A cutter's blade hangs on two parallel push rods, and one crank moves both. This part ties the rods together and takes the crank's force.

Measured from the middle:
- rods 9.9 mm in diameter, axes 116 to each side, each with a 6 mm reamed hole across it;
- a connecting rod with a 10.1 mm eye, 8 wide, turns on it from 10.5 to 18.5;
- a spring's hook pulls at the middle, with 75 N at every cut and 140 N if the blade is blocked.

The rods must stay parallel and at their distance, and nothing may work loose over one cut every few seconds. Nothing should stand out beyond the rods. Quantity: 1,500 a year.

The eye wants a round, smooth journal and the rods want a fixed distance, and one turned bar gives both. Its middle is 10 in diameter and 222.1 long. The shoulders at its ends meet the rods' inner sides and set their spacing: 111.05 + 4.95 puts each axis at 116. A middle of 222 would bring it to 115.95, which is 0.05 too near.

Each end is turned to 6.03 over 9.9 mm, a press fit through the whole rod, so no screw can work loose. The ends are chamfered to start the press. They finish level with the rods' outer sides, where ends 10 long would stand 0.1 beyond them.

The seats are the weakest place. If the rods hold the ends rigidly, a blocked blade gives 140 × 222.1/8 = 3,900 N mm there, about 180 MPa; a normal cut gives about 97. Stainless 303 bar takes both, where a plastic or soft aluminium bar would not. It also turns easily to a close size.

The model, in build123d:

```python
"""Cross head."""

import math
from collections import namedtuple
from build123d import *

def tan(degrees):
    return math.tan(math.radians(degrees))


def polar(centre, distance, degrees):
    return centre[0] + distance * math.cos(math.radians(degrees)), centre[1] + distance * math.sin(math.radians(degrees))


LEFT, RIGHT = -1, 1
BAY = 133  # half the width between the inner walls
RACK_MODULE, PINION_TEETH, PINION_X, PINION_FACE, PINION_HUB = 1.5, 18, 59, 26, (20, 7)
TRACK_ROLLER_LENGTH = 28
PLATE = 2.5
WALL_OUT = BAY + PLATE
TIE_D, TIE_SPIGOT, YOKE_D, YOKE_SPIGOT, YOKE_BORE = 12, 8, 25, 14, 15.5  # the bore clears the thickness screw until the bar stops on the walls
CLEAR = {3: 3.4, 4: 4.5, 5: 5.5, 6: 6.6}
SUNK_D = {3: 7, 4: 9}  # countersinks for ISO 10642
ROLLER_HALF = 100
GEAR_FACE = 8
SHAFT_D = 10
COLLAR_D = 12
CROSS_PIN_D = 4
CROSS_PIN_IN = 3.2
BEARING, SMALL_BEARING = (10, 22, 6, 13.8), (8, 19, 6, 11.5)  # 6900 and 698: bore, outside, width, inner ring
HOUSING_D, HOUSING_NOSE, FLANGE_D, FLANGE, SPIGOT, HOUSING_PCD = 28, -20, 46, 5, 6, 38
SEAT, SPACER, SPACER_D, GEAR_PLANE, STUB_PLANE, RING_GROOVE = -18, 12.5, 13.5, 19, 12, (23, 1.1)  # pulleys and crank sit at STUB_PLANE
ROLLER_END, DRIVE_NOSE, SUPPORT_NOSE = ROLLER_HALF - WALL_OUT, 7.5, 5.5
CENTRE_D, CENTRE_LAND, CENTRE_COLLAR, CENTRE_TAIL = 8, 1.5, (14, 2), 6
PLUNGER_D, PLUNGER_BACK, PLUNGER_SET, PLUNGER_PUSH, SUPPORT_FLOOR, SUPPORT_END = 16, -13, 1.5, 13.5, 13, 15  # a roller holds it PLUNGER_SET off its stop
SPRING_D = 13
SEAL_CORD, SEAL_GROOVE, SEAL_SQUEEZE, SEAL_AT = 1.5, 2, 0.25, -17  # O-rings that wipe plungers and push rods
LEAD_IN = (2, 20)
ARM = 8
ARM_GAP = 0.5
PIVOT_D = 14
PIVOT_END_PLAY = 0.7
ARM_PLANE = ARM_GAP + FLANGE
PIVOT_SHOULDER = ARM_PLANE + ARM + PIVOT_END_PLAY / 2
POST_FOOT_D, IDLER_LIP = 20, (19, 1)
POST_RELIEF = 2.5  # a counterbore in the post's foot clears the countersunk screw's head and run-out, so that it clamps the wall
IDLER_SEAT = GEAR_PLANE + IDLER_LIP[1]
POST_LENGTH = IDLER_SEAT + BEARING[2] - 0.3
CAP_D, CAP_HEIGHT, CAP_PCD = 40, 8.5, 30
JOINT_HEAD_D = 18
JOINT_HEAD = (105.5, 115)
SCREW_D = 10
SCREW_Z = (113, 207)
COUPLING_HUB = 7
COUPLING_Z = 178
STUB_D = 6
ROD_X = 116
ROD_D = 10
ROD_R = (ROD_D - 0.1) / 2  # the push rods are turned 0.1 under ROD_D
ROD_Y = (74, 245)
CROSSHEAD_Y = 237
THROW = 10
CRANK_D = 36
CRANK_FACE = 10
CUTTER_MOTOR_X = 43
CRANK_PIN_D = 10
CRANK_PIN_FOOT_D = 16
CRANK_PIN_BORE = 5.1
EYE_LENGTH = 15
PIN_PLAY = 0.5
LINK_D = 20
STAND_X = (106, 109.5)
BLADE_PINS = {88: 5, 100: 4}
ADD = Mode.ADD
CUT = Mode.SUBTRACT
BASED = (Align.CENTER, Align.CENTER, Align.MIN)
Hole = namedtuple("Hole", "at along d depth kind")  # kind: "tap", "ream", "drill", "sunk" or "seat" (a step in a hole); at is the mouth


def outline(points, radius=0):
    """A closed outline. A point (u, v, r) has a corner radius of its own."""
    area = sum(a[0] * b[1] - a[1] * b[0] for a, b in zip(points, [*points[1:], points[0]]))
    points = points if area > 0 else points[::-1]
    with BuildSketch() as sketch:
        Polygon(*[p[:2] for p in points], align=None)
        for p in points:
            if r := p[2] if len(p) > 2 else radius:
                fillet(sketch.vertices().sort_by_distance((p[0], p[1], 0))[0], r)
    return sketch.sketch.face()


def pegs(plane, spots, d, depth, mode=ADD, draft=0):
    """Round bosses or holes, from the plane along its normal; d is at the far end."""
    with Locations(plane), Locations(*spots):
        if draft:
            Cone(d / 2 + depth * tan(draft), d / 2, depth, align=BASED, mode=mode)
        else:
            Cylinder(d / 2, depth, align=BASED, mode=mode)


def machine(holes):
    for hole in holes:
        mouth = Plane(hole.at, z_dir=hole.along)
        pegs(mouth, [(0, 0)], hole.d, hole.depth, CUT)
        if hole.kind == "sunk":
            point(mouth, SUNK_D[int(hole.d)], 90)


def point(plane, d, angle):
    """The cone that a drill's point leaves."""
    with Locations(plane):
        Cone(d / 2, 0, d / 2 / tan(angle / 2), align=BASED, mode=CUT)


def spin(profile, mode=ADD):
    """Revolves a half section of (radius, z) points about z."""
    revolve(Plane.XZ * outline(profile), Axis.Z, mode=mode)


def pair(centre, pcd, degrees=0):
    return [polar(centre, pcd / 2, degrees + turn) for turn in (0, 180)]


EYE_FACE = LINK_D / 2


def stepped(steps, start, edge=0.4):
    """Half section of a solid shaft from (diameter, end) steps along z, with both ends chamfered."""
    points, z = [], start
    for d, end in steps:
        points += [(d / 2, z), (d / 2, end)]
        z = end
    (r0, _), (r1, _) = points[0], points[-1]
    return [(0, start), (r0 - edge, start), (r0, start + edge), *points[1:-1], (r1, z - edge), (r1 - edge, z), (0, z)]


def led_in(d, start, end):
    """Half section of a rod that is pushed through an O-ring: each end has a cone, as ISO 3601-2 asks."""
    length, angle = LEAD_IN
    r, tip = d / 2, d / 2 - length * tan(angle)
    return [(0, start), (tip, start), (r, start + length), (r, end - length), (tip, end), (0, end)]


def bushed(steps, start, bore, edge=0.3):
    """As stepped, but with a through bore, whose mouths are chamfered too."""
    outer, r = stepped(steps, start, edge)[1:-1], bore / 2
    return [*outer, (r + edge, outer[-1][1]), (r, outer[-1][1] - edge), (r, start + edge), (r + edge, start)]


def end_tap(z, way, d, depth=None):
    return Hole((0, 0, z), (0, 0, way), d, depth or 3 * d, "tap")


def cross_hole(z, over, d, kind="ream"):
    return Hole((over / 2, 0, z), (-1, 0, 0), d, over, kind)


ROD_HOLES = BLADE_PINS | {CROSSHEAD_Y: 6}
FIT = 0.04  # comes off a shaft that slides in a reamed hole
SEAT_R, CAP_SEAT_R = ((bearing[1] - 0.01) / 2 for bearing in (BEARING, SMALL_BEARING))  # M7 seats
SHAFT_END, HOUSING_END = GEAR_PLANE + GEAR_FACE - 0.5, FLANGE + SPIGOT
RING_AT = SEAT + 2 * BEARING[2] + SPACER
FLANGE_TAPS = [Hole((*p, FLANGE), (0, 0, -1), 4, FLANGE, "tap") for p in pair((0, 0), HOUSING_PCD)]
HOUSING_SKIN = [(HOUSING_D / 2 - 0.5, HOUSING_NOSE), (HOUSING_D / 2, HOUSING_NOSE + 0.5), (HOUSING_D / 2, 0), (FLANGE_D / 2, 0), (FLANGE_D / 2, FLANGE),
                (HOUSING_D / 2, FLANGE), (HOUSING_D / 2, HOUSING_END - 0.5), (HOUSING_D / 2 - 0.5, HOUSING_END)]
CLIP_AT, CLIP_GROOVE = SUPPORT_END + PLUNGER_SET, (5, 0.75)  # groove for DIN 6799
PLUNGER_FRONT, PLUNGER_END, CENTRE_NECK = ROLLER_END + CENTRE_COLLAR[1], SUPPORT_FLOOR - PLUNGER_PUSH, ROLLER_END - SUPPORT_NOSE + 0.8 + CENTRE_LAND
SEAL_R = PLUNGER_D / 2 + SEAL_CORD - SEAL_SQUEEZE
PULLEY_PLANE, PULLEY_LENGTH = STUB_PLANE, 13
CRANK_X, CONROD_X = CUTTER_MOTOR_X - STUB_PLANE - CRANK_FACE, EYE_FACE + PIN_PLAY
CRANK_PIN_FOOT, CRANK_PIN_LENGTH = CRANK_X - CONROD_X - GEAR_FACE - PIN_PLAY, CRANK_X - EYE_FACE + EYE_LENGTH + PIN_PLAY
TIE_END, PIVOT_ENDS = WALL_OUT - 0.3, (-WALL_OUT - POST_LENGTH, WALL_OUT + IDLER_SEAT - 0.3)
PINION_SHAFT_END = WALL_OUT + PULLEY_PLANE + PULLEY_LENGTH - 0.5
PINION_PINS = [side * (PINION_X - PINION_FACE / 2 - PINION_HUB[1] / 2) for side in (LEFT, RIGHT)]
YOKE_HALF = WALL_OUT + ARM_PLANE
YOKE_END = YOKE_HALF + ARM - 0.3
SCREW_FOOT, SCREW_THREAD, SCREW_TOP = SCREW_Z[0] - SMALL_BEARING[2], (120, COUPLING_Z - 1), COUPLING_Z + COUPLING_HUB
SCREW_RELIEF = 7.7
PIN_RELIEF = (3.8, 1.6)
SCREW_JOURNAL = SMALL_BEARING[0] + 0.01  # m5
STAND_PIN_TIP, STAND_PIN_END = STAND_X[0] - 2 - WALL_OUT, 7
TURNED = {
    "drive housing": ([*HOUSING_SKIN, (SEAT_R + 0.5, HOUSING_END), (SEAT_R, HOUSING_END - 0.5), (SEAT_R, RING_AT + RING_GROOVE[1]),
                       (RING_GROOVE[0] / 2, RING_AT + RING_GROOVE[1]),
                       (RING_GROOVE[0] / 2, RING_AT), (SEAT_R, RING_AT), (SEAT_R, SEAT), (8, SEAT), (8, HOUSING_NOSE)], FLANGE_TAPS),
    "support housing": ([*HOUSING_SKIN, (10, HOUSING_END), (10, SUPPORT_END), (CLEAR[6] / 2, SUPPORT_END), (CLEAR[6] / 2, SUPPORT_FLOOR),
                         (PLUNGER_D / 2, SUPPORT_FLOOR), (PLUNGER_D / 2, SEAL_AT + SEAL_GROOVE / 2), (SEAL_R, SEAL_AT + SEAL_GROOVE / 2),
                         (SEAL_R, SEAL_AT - SEAL_GROOVE / 2), (PLUNGER_D / 2, SEAL_AT - SEAL_GROOVE / 2),
                         (PLUNGER_D / 2, HOUSING_NOSE + 0.5), (PLUNGER_D / 2 + 0.5, HOUSING_NOSE)], FLANGE_TAPS),
    "roller shaft": (stepped([(SHAFT_D - FIT, ROLLER_END), (COLLAR_D, SEAT), (SHAFT_D, SHAFT_END)], ROLLER_END - DRIVE_NOSE, 0.6),
                     [end_tap(SHAFT_END, -1, 4), cross_hole(ROLLER_END - CROSS_PIN_IN, SHAFT_D, CROSS_PIN_D)]),
    "agitator shaft": (stepped([(JOINT_HEAD_D, JOINT_HEAD[1] - WALL_OUT), (COLLAR_D, SEAT), (SHAFT_D, SHAFT_END)], JOINT_HEAD[0] - WALL_OUT, 0.6),
                       [end_tap(SHAFT_END, -1, 4)]),
    "plunger": ([*stepped([(PLUNGER_D - 0.1, PLUNGER_END)], PLUNGER_FRONT)[1:-1], (SPRING_D / 2 + 0.25, PLUNGER_END), (SPRING_D / 2 + 0.25, PLUNGER_BACK),
                 (CENTRE_D / 2, PLUNGER_BACK), (CENTRE_D / 2, PLUNGER_FRONT + 0.3), (CENTRE_D / 2 + 0.3, PLUNGER_FRONT)], []),
    "centre pin": (stepped([(SHAFT_D - FIT, CENTRE_NECK), (CENTRE_D, ROLLER_END), (CENTRE_COLLAR[0], PLUNGER_FRONT), (CENTRE_D - 2 * FIT, PLUNGER_BACK),
                            (CENTRE_TAIL, CLIP_AT), (CLIP_GROOVE[0], CLIP_AT + CLIP_GROOVE[1]), (CENTRE_TAIL, CLIP_AT + 2.5)],
                           ROLLER_END - SUPPORT_NOSE, 0.8), []),
    "spacer": (bushed([(SPACER_D, SPACER)], 0, SHAFT_D + 0.1), []),
    "idler post": (stepped([(POST_FOOT_D, GEAR_PLANE - 0.5), (SPACER_D, IDLER_SEAT), (SHAFT_D, POST_LENGTH)], 0),
                   [end_tap(0, 1, 4, 12.2), Hole((0, 0, 0), (0, 0, 1), CLEAR[4], POST_RELIEF, "drill"), end_tap(POST_LENGTH, -1, 4, 11.5)]),
    "crank pin": (bushed([(CRANK_PIN_FOOT_D, CRANK_PIN_FOOT), (CRANK_PIN_D - 0.1, CRANK_PIN_LENGTH)], 0, CRANK_PIN_BORE), []),
    "pivot post": (bushed([(PIVOT_D - FIT, PIVOT_SHOULDER), (PIVOT_D + 4, GEAR_PLANE - 0.5), (SPACER_D, IDLER_SEAT)], 0, SHAFT_D + 0.1), []),
    "pivot shaft": (stepped([(SHAFT_D, -BAY), (TIE_D, BAY), (SHAFT_D, PIVOT_ENDS[1])], PIVOT_ENDS[0], 0.6),
                    [end_tap(PIVOT_ENDS[0], 1, 4), end_tap(PIVOT_ENDS[1], -1, 4)]),
    "bearing cap": ([(CAP_D / 2, 0), (CAP_D / 2, CAP_HEIGHT - 0.5), (CAP_D / 2 - 0.5, CAP_HEIGHT), (7.5, CAP_HEIGHT), (7.5, SMALL_BEARING[2] + 0.1),
                     (CAP_SEAT_R, SMALL_BEARING[2] + 0.1), (CAP_SEAT_R, 0.5), (CAP_SEAT_R + 0.5, 0)],
                    [Hole((*p, CAP_HEIGHT), (0, 0, -1), CLEAR[4], CAP_HEIGHT, "drill") for p in pair((0, 0), CAP_PCD)]),
    "cross tie": (stepped([(TIE_SPIGOT, -BAY), (TIE_D, BAY), (TIE_SPIGOT, TIE_END)], -TIE_END), [end_tap(-TIE_END, 1, 5), end_tap(TIE_END, -1, 5)]),
    "yoke bar": (stepped([(YOKE_SPIGOT - FIT, -YOKE_HALF), (YOKE_D, YOKE_HALF), (YOKE_SPIGOT - FIT, YOKE_END)], -YOKE_END, 0.3),
                 [end_tap(-YOKE_END, 1, 6, 19), end_tap(YOKE_END, -1, 6, 19), cross_hole(0, YOKE_D, YOKE_BORE, "drill")]),
    "pinion shaft": (stepped([(SMALL_BEARING[0], -WALL_OUT), (SHAFT_D - FIT, WALL_OUT), (SMALL_BEARING[0], PINION_SHAFT_END)],
                             -WALL_OUT - SMALL_BEARING[2] - 1),
                     [end_tap(PINION_SHAFT_END, -1, 4), *[cross_hole(z, SHAFT_D, 3, "drill") for z in (*PINION_PINS, 0)]]),
    "pinion": (bushed([(RACK_MODULE * (PINION_TEETH + 2), PINION_FACE), (PINION_HUB[0], PINION_FACE + PINION_HUB[1])], 0, SHAFT_D),
               [cross_hole(PINION_FACE + PINION_HUB[1] / 2, PINION_HUB[0], 3, "drill")]),
    "track roller": (bushed([(RACK_MODULE * PINION_TEETH, TRACK_ROLLER_LENGTH / 2)], -TRACK_ROLLER_LENGTH / 2, SHAFT_D, 0.8),
                     [cross_hole(0, RACK_MODULE * PINION_TEETH, 3, "drill")]),
    "thickness screw": (stepped([(SCREW_JOURNAL, SCREW_Z[0]), (SCREW_D, SCREW_Z[0] + 2), (SCREW_RELIEF, SCREW_THREAD[0]), (SCREW_D, SCREW_THREAD[1]),
                                 (STUB_D - FIT / 2, SCREW_TOP)], SCREW_FOOT), []),
    "push rod": (led_in(ROD_D - 0.1, *ROD_Y),
                 [end_tap(ROD_Y[0], 1, 4, 9.5), *[cross_hole(y, ROD_D, d) for y, d in ROD_HOLES.items()]]),
    "cross head": (stepped([(6.03, -ROD_X + ROD_R), (ROD_D, ROD_X - ROD_R), (6.03, ROD_X + ROD_R)], -ROD_X - ROD_R), []),
    "crank": (bushed([(CRANK_D, CRANK_FACE)], 0, SHAFT_D),
              [Hole((-THROW, 0, CRANK_FACE), (0, 0, -1), 5, CRANK_FACE, "tap"),
               Hole((CRANK_D / 2, 0, CRANK_FACE - 4), (-1, 0, 0), 4, CRANK_D / 2 - 3.5, "tap")]),
    "stand pin": (stepped([(5, STAND_X[1] + 0.3 - WALL_OUT), (6, -PLATE - 4), (10, -PLATE), (PIN_RELIEF[0], PIN_RELIEF[1] - PLATE), (5, STAND_PIN_END)],
                          STAND_PIN_TIP, 0.6), []),
}
name = "cross head"

profile, holes = TURNED[name]
with BuildPart() as part:
    spin(profile)
    machine(holes)

result = part.part
```
